Under a drone's belly hangs a battery pack that is changed after every flight, and this piece carries it. With y aft from the rotors' middle, it is held up by M3 standoffs at (±40, −145), (±40, −30) and (±24, 30); the pack, 64 × 190 × 50 mm and 1.4 kg, lies below it, centred on y = −70, in two straps 25 mm wide and 1.5 mm thick at y = −84 and −32. A camera housing, 56 × 53 mm, is bolted beneath, through the piece into two more standoffs at (±18, −207), and the camera's 26 mm wide tail, which leans by 25°, and its lead rise through at (0, −218); the landing legs' sockets pass the flanks between y = −77 and −51, 39 mm from the middle line at the nearest; the main plug needs the space aft of y = 38, loads reach 3 g, and 20 are made a year.

At 3 g the pack pulls down with 1.4 × 9.81 × 3 = 41 N, about 7 N on average for each of six screws. A flat 2 mm sheet of 6061-T6 is enough, cut by laser and anodised against the damp.

The straps do the holding. Each passes through two slots, 29 × 3.6 mm, set 32.75 mm from the middle line, right at the pack's flanks, so it draws the pack straight up and can't let it wander sideways. The tray's screws lie outside the pack's outline, so their heads don't touch it.

The sheet ends at y = 35, ahead of the plug. A 28 × 32 mm window at the nose, centred on y = −219, is there for the camera's tail and lead. The camera's upper face meets the sheet's underside at y = −233.1, so a window 30 mm long, centred on −218, would start at −233 and foul the camera by 0.1 mm, and by 0.4 mm at the rounded corners. This one starts at −235, and clears the camera by 1.9 mm in front and 1 mm at each side. Three more windows along the middle save mass where neither straps nor screws need metal. The front corners are rounded by 28 mm.

The model, in CadQuery:

```python
"""Battery tray."""

import cadquery as cq

M3_HOLE = 3.4
PLATE_T = 2
PLATE_R = 5
TRAY_HALF = [(28, -252), (52, -228), (60, -186), (45, -165), (45, -92), (38, -80), (38, -48), (45, -38), (45, -16), (31, 20), (31, 35)]
TRAY_POSTS = [(s * x, y) for x, y in ((40, -145), (40, -30), (24, 30)) for s in (1, -1)]
TRAY_WINDOWS = [(0, -126, 34, 44), (0, -58, 34, 22), (0, -3, 30, 24), (0, -219, 28, 32)]  # the camera's tail and its lead rise through the last
CAMERA_POSTS = [(18, -207), (-18, -207)]
BATTERY_W = 64
STRAP_W, STRAP_T, STRAP_YS = 25, 1.5, (-84, -32)


def both_sides(half):
    """An outline that is symmetric about x = 0, from its left half."""
    return [*half, *[(-x, y) for x, y in reversed(half)]]


def windows(rows):
    cut = cq.Sketch()
    for x, y, width, length in rows:
        cut = cut.push([(x, y)]).rect(width, length)
    return cut.reset().vertices().fillet(2).reset()


split_y = TRAY_HALF[3][1] - 1
tail = cq.selectors.BoxSelector((-100, -300, -1), (100, split_y, 1))
front = cq.selectors.BoxSelector((-100, split_y, -1), (100, 100, 1))

outline = (
    cq.Sketch()
    .polygon([*both_sides(TRAY_HALF), TRAY_HALF[0]])
    .vertices(tail)
    .fillet(28)
    .reset()
    .vertices(front)
    .fillet(PLATE_R)
    .reset()
)

tray = (
    cq.Workplane("XY")
    .placeSketch(outline)
    .extrude(PLATE_T)
    .pushPoints(TRAY_POSTS + CAMERA_POSTS)
    .circle(M3_HOLE / 2)
    .cutBlind(PLATE_T)
    .pushPoints([(s * (BATTERY_W + STRAP_T) / 2, y) for s in (1, -1) for y in STRAP_YS])
    .slot2D(STRAP_W + 4, 3.6, 90)
    .cutBlind(PLATE_T)
)
tray = tray.cut(cq.Workplane("XY").placeSketch(windows(TRAY_WINDOWS)).extrude(PLATE_T))

result = tray
```
